Lye reaches a cell by a folded channel, sunk in one plastic frame and covered by another that bears hard on it. Seal that passage, and stop lye and stray current from cutting across between its rows.

From the frame's centre, x across and z up: a manifold of 24 mm stands at (65, 153). The channel, 4 mm wide, leaves it at 45° to (50, 168), then zigzags between x 11 and x 40 in five level rows, 10 mm apart, from z 168 down to 128, ending at x 11. A mirror image lies at the frame's lower end.

The frame's maker will sink a groove 3 mm wide and 1.5 deep where you want it, with 1.5 mm of wall to the channel. On the back, an O-ring groove surrounds the manifold out to a radius of 16.5 mm; don't undermine it. Frames are also laid face down with the seal in. Potassium hydroxide, 60 °C, 0.5 bar. Yearly need: 4,000.

With a 4 mm channel, 1.5 mm of wall and a 3 mm groove, the seal's middle lies 5 mm from the channel's. The rows are 10 mm apart, so exactly one bead fits between each two.

The outer loop runs from x 6 to the manifold and from z 123 to 173. Round the manifold it widens to a radius of 20 mm; its groove starts at 18.5 mm, 2 mm clear of the O-ring groove behind. Four fingers at z 163, 153, 143 and 133 part the rows. They start from alternate sides and stop short at the bends, where the channel passes. One wall at x 45 closes the lower four rows off from the manifold; the top one opens into it.

Loop and fingers are one EPDM moulding, since loose strips would leave gaps at every joint. The bead is 2.2 mm wide and 2 mm high, squeezed 25%. Ten pips, 3.3 mm across, hold it in the groove face down. Both faces are alike, so the same seal turned over fits the lower end.

The model, in FreeCAD:

```python
"""Channel seal. Seals a manifold and its serpentine from frame to frame. Its fingers keep lye and current from cutting across the rows.

Drawn lying down, about the frame's centre: the frame's z runs along y here, and z = 0 is the middle of the bead's height.
"""

import math

import FreeCAD as App
import Part
from FreeCAD import Vector

PORT_X, PORT_Z = 65, 153
BEAD_W, BEAD_H, BEAD_FLANK = 2.2, 2, 30  # squeezed 25%, 18 to 31% with the bead 0.1 and the groove 0.05 off; it fills the groove to 73%
GROOVE_W = 3
GROOVE_WALL = 1.5
GROOVE_R = 5
GROOVE_MARGIN = GROOVE_WALL + GROOVE_W / 2  # from a groove's middle to the next hollow
PIP_GRIP = 0.3
PIP_H = 0.8
CHANNEL_W = 4
CHANNEL_RUNS = 5
CHANNEL_MARGIN = CHANNEL_W / 2 + GROOVE_MARGIN  # from a channel's middle to its seal's
CHANNEL_PITCH = 2 * CHANNEL_MARGIN
COLLAR_R = 20  # the seal's way round the manifold, clear of the O-ring on the other face
CHANNEL_INNER_X, CHANNEL_OUTER_X = 11, PORT_X - COLLAR_R - CHANNEL_MARGIN
THROAT_RISE = COLLAR_R - CHANNEL_MARGIN  # a throat leaves the manifold at 45 degrees, half of its height in each frame
CHANNEL_ROWS = [PORT_Z + THROAT_RISE - i * CHANNEL_PITCH for i in range(CHANNEL_RUNS)]
RISER_Z = CHANNEL_ROWS[-1]

UP = Vector(0, 0, 1)


def section(point, across, half=False):
    """The bead's cross-section at a point, or only its half on the side that across points to."""
    wide, high = BEAD_W / 2, BEAD_H / 2
    narrow = wide - high * math.tan(math.radians(BEAD_FLANK))
    corners = [(narrow, -high), (wide, 0), (narrow, high)]
    if half:
        corners += [(0, high), (0, -high)]
    else:
        corners += [(-narrow, high), (-wide, 0), (-narrow, -high)]
    points = [point + across * x + UP * z for x, z in corners]
    return Part.Face(Part.makePolygon(points + points[:1]))


def straight(start, end):
    """A straight bead with flat ends."""
    start, end = Vector(*start), Vector(*end)
    along = end - start
    across = along.cross(UP).normalize()
    return section(start, across).extrude(along)


def bend(centre, start, angle=90):
    """A bead that turns counterclockwise round a centre."""
    centre, start = Vector(*centre), Vector(*start)
    across = (start - centre).normalize()
    return section(start, across).revolve(centre, UP, angle)


def round_end(point, along):
    """The round end of a bead that runs in the direction along."""
    point, along = Vector(*point), Vector(*along)
    return section(point, along.cross(UP), half=True).revolve(point, UP, 180)


def channel_bead():
    """Runs round that manifold and its serpentine, with a finger between each two rows."""
    inner, outer, bottom = CHANNEL_INNER_X - CHANNEL_MARGIN, CHANNEL_OUTER_X + CHANNEL_MARGIN, RISER_Z - CHANNEL_MARGIN
    top, shelf = PORT_Z + COLLAR_R, PORT_Z - COLLAR_R
    first, second, third, fourth = (z - CHANNEL_MARGIN for z in CHANNEL_ROWS[:-1])
    left, right = inner + GROOVE_R, outer - GROOVE_R
    low, high = bottom + GROOVE_R, top - GROOVE_R
    runs = [
        # round the manifold and the serpentine
        bend((PORT_X, PORT_Z), (PORT_X, shelf), 180),
        straight((PORT_X, top), (left, top)),
        bend((left, high), (left, top)),
        straight((inner, high), (inner, low)),
        bend((left, low), (inner, low)),
        straight((left, bottom), (right, bottom)),
        bend((right, low), (right, bottom)),
        straight((outer, low), (outer, first - GROOVE_R)),
        straight((outer, shelf), (PORT_X, shelf)),
        # the first finger, which bends down to the shelf
        bend((right, first - GROOVE_R), (outer, first - GROOVE_R)),
        straight((right, first), (inner + CHANNEL_PITCH, first)),
        round_end((inner + CHANNEL_PITCH, first), (-1, 0)),
        # the third finger
        straight((outer, third), (inner + CHANNEL_PITCH, third)),
        round_end((inner + CHANNEL_PITCH, third), (-1, 0)),
    ]
    for z in (second, fourth):
        runs.append(straight((inner, z), (outer - CHANNEL_PITCH, z)))
        runs.append(round_end((outer - CHANNEL_PITCH, z), (1, 0)))
    return runs[0].multiFuse(runs[1:]).removeSplitter()


def pip(x, y):
    """An octagonal pip with its flats towards the groove's walls."""
    radius = (GROOVE_W + PIP_GRIP) / 2 / math.cos(math.pi / 8)
    angles = [math.radians(22.5 + 45 * i) for i in range(8)]
    points = [Vector(x + radius * math.cos(a), y + radius * math.sin(a), -PIP_H / 2) for a in angles]
    return Part.Face(Part.makePolygon(points + points[:1])).extrude(Vector(0, 0, PIP_H))


def groove_seal(cord, pips):
    """A bead with the pips that hold it in its groove."""
    return cord.multiFuse([pip(x, y) for x, y in pips]).removeSplitter()


middle = (CHANNEL_INNER_X + CHANNEL_OUTER_X) / 2
pips = [
    *[(middle, PORT_Z + COLLAR_R - i * CHANNEL_PITCH) for i in range(CHANNEL_RUNS + 1)],
    *[(PORT_X - CHANNEL_MARGIN, PORT_Z + z) for z in (-COLLAR_R, COLLAR_R)],
    (CHANNEL_INNER_X - CHANNEL_MARGIN, PORT_Z - CHANNEL_PITCH), (PORT_X - COLLAR_R, PORT_Z),
]

result = groove_seal(channel_bead(), pips)
Part.show(result)
```
